This part carries the lift servo of a toy loader and the far pivot of its bucket, on one axis. Take that axis as x = z = 0, with the car's middle at y = 0 and x to the rear.
- Below: two M3 standoffs, 5 across flats, tops at z = -8.5, at x = 11, y = ±27.
- Servo: case x -6.1 to 16.7, z ±6.1, y -22.6 to 0.1. Its flanges bear at y = -15.8, facing +y, with 2.6 mm holes at x = -8.6 and 19.2, z = 0.
- Servo disc: 19.5 across, turning between y = -28.9 and -33.5.
- Far pivot: a 5 mm bush whose inner end bears at y = 33.2, held by an M3 screw reaching 2.5 mm further in. The bucket's arm turns outside y = 33.5.

The servo stalls at 0.165 N·m. Keep it light, as it sits over the nose. 20,000 a year.

Servo and pivot must share an axis, so one piece carries both: 1.5 mm 5052 aluminium, stamped and folded with 1.5 mm inside radii.

The flat rests on the standoffs. Two tabs rise at y = -15.8 for the servo's flanges, and an ear rises at the other side with its outer face at 33.2, 0.3 clear of the arm. The tabs are tapped M2.5 and the ear M3, which gives three full turns in the sheet and saves the nuts. Drilling and tapping come after folding, in one jig, so bend errors do not shift the holes. They would still tilt the servo, which seats on the tabs' faces: 1° of lean puts its axis 49 × tan 1° = 0.9 mm off at the ear. So the tabs are struck square again before drilling, to within a quarter of a degree, which leaves 0.2 mm for them to take up by flexing. At stall each servo screw sees 165 / 27.8 = 6 N.

The left standoff lies beside the turning disc, so the plate reaches it by a lug 7 mm wide that starts at x = 7.5 and clears the disc's rim by 0.5 mm. The standoff holes are slots along y. Four more slots save about half a gram.

The model, in CadQuery:

```python
"""Servo plate."""

import math
import cadquery as cq

M3_CLEAR = 3.2
STANDOFF_X = -45.5
SHEET_T = BEND_R = 1.5
BEND_OUT = BEND_R + SHEET_T
PLATE_TOP = -7
PLATE_UNDER = PLATE_TOP - SHEET_T
LIFT_X = -56.5
PLATE_FRONT, PLATE_REAR = -5.6, 14.5
LUG_FRONT, LUG_END = 7.5, -31.5
PIVOT_Y = 31.7  # inner face of the pivot ear
PIVOT_R, PIVOT_REAR, PIVOT_CORNER = 6.5, 7.7, 2.7
FLANGE_Y = -15.8  # where the servo's flanges bear on the tabs
TAB_SPANS = [(-11.9, -6.3), (16.9, 22.5)]
TAB_TOP, WING_Y = 6, -8.5
PLATE_SLOTS = [(-2.7, 6.5, 24.5), (-2.7, 11, 14.7), (-2.7, 11, 4.9), (-2.7, 11, -4.9)]  # from, to, y
MOUNT_SLOT_L, MOUNT_SLOT_Y = 5, 26.3
SLOT_W = 3
CORNER_R = 1
SERVO_MID = -5.3
FLANGE_PITCH = 27.8
FLANGE_HOLES = [SERVO_MID + side * FLANGE_PITCH / 2 for side in (1, -1)]

root = PLATE_TOP + BEND_R


def polar(radius, angle):
    return radius * math.cos(math.radians(angle)), radius * math.sin(math.radians(angle))


def bend(y, way, start, end):
    """A quarter ring of the sheet about (y, root), below it and toward way (+-1) in y, from start to end in x."""
    middle = 270 + way * 45
    return (
        cq.Workplane("YZ", origin=(start, y, root))
        .moveTo(way * BEND_R, 0)
        .lineTo(way * BEND_OUT, 0)
        .threePointArc(polar(BEND_OUT, middle), (0, -BEND_OUT))
        .lineTo(0, -BEND_R)
        .threePointArc(polar(BEND_R, middle), (way * BEND_R, 0))
        .close()
        .extrude(end - start)
    )


def flat_plate():
    """The flat of the servo plate between its bends."""
    ear, tabs = PIVOT_Y - BEND_R, FLANGE_Y + BEND_OUT
    front, rear = TAB_SPANS[0][0], TAB_SPANS[1][1]
    # x, y, radius
    corners = [(front, tabs, 0), (LUG_FRONT, tabs, CORNER_R), (LUG_FRONT, LUG_END, 2.5), (PLATE_REAR, LUG_END, 2.5), (PLATE_REAR, tabs, CORNER_R),
               (rear, tabs, 0), (rear, WING_Y, CORNER_R), (PLATE_REAR, WING_Y, CORNER_R), (PLATE_REAR, ear, 2), (-PIVOT_R, ear, 0),
               (-PIVOT_R, ear - 1, CORNER_R), (PLATE_FRONT, ear - 2, CORNER_R), (PLATE_FRONT, WING_Y, CORNER_R), (front, WING_Y, CORNER_R)]
    flat = (
        cq.Workplane("XY", origin=(0, 0, PLATE_UNDER))
        .polyline([corner[:2] for corner in corners])
        .close()
        .extrude(SHEET_T)
    )
    for x, y, radius in corners:
        if radius:
            flat = flat.edges(cq.selectors.NearestToPointSelector((x, y, PLATE_UNDER + SHEET_T / 2))).fillet(radius)
    for start, end, y in PLATE_SLOTS:
        flat = flat.cut(
            cq.Workplane("XY", origin=((start + end) / 2, y, PLATE_UNDER)).slot2D(end - start, SLOT_W).extrude(SHEET_T)
        )
    return flat.cut(
        cq.Workplane("XY", origin=(0, 0, PLATE_UNDER))
        .pushPoints([(STANDOFF_X - LIFT_X, side * MOUNT_SLOT_Y) for side in (-1, 1)])
        .slot2D(MOUNT_SLOT_L, M3_CLEAR, 90)
        .extrude(SHEET_T)
    )


def pivot_ear():
    """The pivot ear: round about the lift axis, and falling on a tangent to its rear corner."""
    touch = polar(PIVOT_R, math.degrees(math.atan2(PIVOT_CORNER, PIVOT_REAR) + math.acos(PIVOT_R / math.hypot(PIVOT_REAR, PIVOT_CORNER))))
    return (
        cq.Workplane("XZ", origin=(0, PIVOT_Y, 0))
        .moveTo(-PIVOT_R, 0)
        .lineTo(-PIVOT_R, root)
        .lineTo(PIVOT_REAR, root)
        .lineTo(PIVOT_REAR, PIVOT_CORNER)
        .lineTo(*touch)
        .threePointArc((0, PIVOT_R), (-PIVOT_R, 0))
        .close()
        .extrude(-SHEET_T)
        .edges(cq.selectors.NearestToPointSelector((PIVOT_REAR, PIVOT_Y + SHEET_T / 2, PIVOT_CORNER)))
        .fillet(CORNER_R)
    )


def tab(start, end):
    return (
        cq.Workplane("XY", origin=(start, FLANGE_Y, root))
        .box(end - start, SHEET_T, TAB_TOP - root, centered=False)
        .edges("|Y and >Z")
        .fillet(CORNER_R)
    )


plate = flat_plate().union(bend(PIVOT_Y - BEND_R, 1, -PIVOT_R, PIVOT_REAR)).union(pivot_ear())
for start, end in TAB_SPANS:
    plate = plate.union(bend(FLANGE_Y + BEND_OUT, -1, start, end)).union(tab(start, end))

# M3 for the pivot screw
plate = plate.cut(cq.Workplane("XZ", origin=(0, PIVOT_Y, 0)).circle(3 / 2).extrude(-2 * SHEET_T))
# M2.5 for the servo's flanges
plate = plate.cut(
    cq.Workplane("XZ", origin=(0, FLANGE_Y, 0))
    .pushPoints([(-x, 0) for x in FLANGE_HOLES])
    .circle(2.5 / 2)
    .extrude(-2 * SHEET_T)
)

result = plate
```
